One sample bay is deeper than the rest. A clear wall on each side encloses it, and cameras look through. Datum: the wall's lower front corner.

- In front: an 8 mm window and an upright, drawn against the wall by M4 screws at heights 47 and 115.
- Below: a clear floor 5 thick, reaching 355 back. M4 screws come up through it at 60, 87, 210 and 335 behind the front edge. It is taken apart for cleaning.
- A clear back pane, 8 thick and 140 high, is cemented between the two walls, from 290 to 298 behind the front edge.
- Samples are up to 250 deep and 120 high, 10 kg at most, loaded by hand from above and behind.
- The neighbouring bay begins at once on the other side, so the wall should be thin.
- 20 a year.

Clear and cementable means cast acrylic. I mill the outline, because a laser-cut edge holds stress and can craze at cement and pressed inserts.

The wall is 355 mm long, the depth of the floor, and 140 mm high, level with the back pane. Behind the pane its upper corner is cut off by 47 mm at 45°, clear of the loading hand. The cut begins 308 mm back, so the pane is still held over its full height.

Screws cut straight into acrylic would wear out with repeated cleaning. Each thread is therefore a brass insert in a 5 mm hole, 14 mm deep: two in the front edge and four in the lower edge. They set the thickness. At 10 mm, 2.5 mm of acrylic remains on each side of an insert.

CAD program (CadQuery, mm):

```python
"""Deep divider. Its lower front corner is the origin; it reaches back along -x, and y is up."""

import cadquery as cq

DRILL_POINT = 0.3  # of the diameter
TRAY_TALL = 40
UPRIGHT_H = 185
HOLDER_ZS = (92, 160)  # screws into the dividers, over the tray's underside
FLOOR_T = 5
DIVIDER_T = 10
HOLDER_Z = TRAY_TALL + FLOOR_T
HOLDER_H = UPRIGHT_H - HOLDER_Z
DEEP_L = 355
DIVIDER_CHAMFER = 47
DEEP_SCREWS = (60, 87, 210, 335)
INSERT_D = 5
INSERT_HOLE = 14


length = DEEP_L
screws = DEEP_SCREWS

# An insert's hole with its drill point, down from the origin
drill = (
    cq.Workplane("XZ")
    .polyline([(0, 0), (INSERT_D / 2, 0), (INSERT_D / 2, -INSERT_HOLE), (0, -INSERT_HOLE - DRILL_POINT * INSERT_D)])
    .close()
    .revolve(360, (0, 0), (0, 1))
    .val()
)

front_holes = (
    cq.Workplane("YZ")
    .pushPoints([(z - HOLDER_Z, DIVIDER_T / 2) for z in HOLDER_ZS])
    .eachpoint(lambda loc: drill.moved(loc), True)
)
bottom_holes = (
    cq.Workplane("XZ")
    .pushPoints([(-x, DIVIDER_T / 2) for x in screws])
    .eachpoint(lambda loc: drill.moved(loc), True)
)

wall = (
    cq.Workplane("XY", origin=(-length, 0, 0))
    .box(length, HOLDER_H, DIVIDER_T, centered=False)
    .edges("<X and >Y")
    .chamfer(DIVIDER_CHAMFER)
    .cut(front_holes)
    .cut(bottom_holes)
)

result = wall
```
